A reception robot's eyes are frosted dishes lit from behind, and each needs a dark centre that visitors can read as a gaze from across a room. It lies on the dish's flat floor, 14 mm deep, where there is room for an upright ellipse 32 mm wide and 48 high. Nothing loads it, the head only turns and nods, and light must still show all round it. Two per robot make 200 a year.

The pupil has to block light and keep a clean edge, and nothing more. I cut it from 2 mm black acrylic, which is opaque right through and needs no paint. The laser leaves a smooth edge that can be seen from the side without finishing.

The shape is a plain ellipse, 29 mm wide and 46 high. It fills most of the free ellipse, so the dark centre reads at a distance, and leaves a lit margin all round: 1.5 mm at the sides and 1 mm at top and bottom within the room given, and more where the floor is wider.

It is bonded flat on the floor. It has no holes or pegs, which would show against the light. As the ellipse is symmetrical, one piece serves both eyes and can't be fitted the wrong way round.

The model, in OpenSCAD:

```openscad
// Pupil.

$fn = 96;

PUPIL_SIZE = [29, 46];
PUPIL_T = 2;

module pupil_outline() {
    scale(PUPIL_SIZE / 2)
        circle(r = 1);
}

linear_extrude(height = PUPIL_T)
    pupil_outline();
```
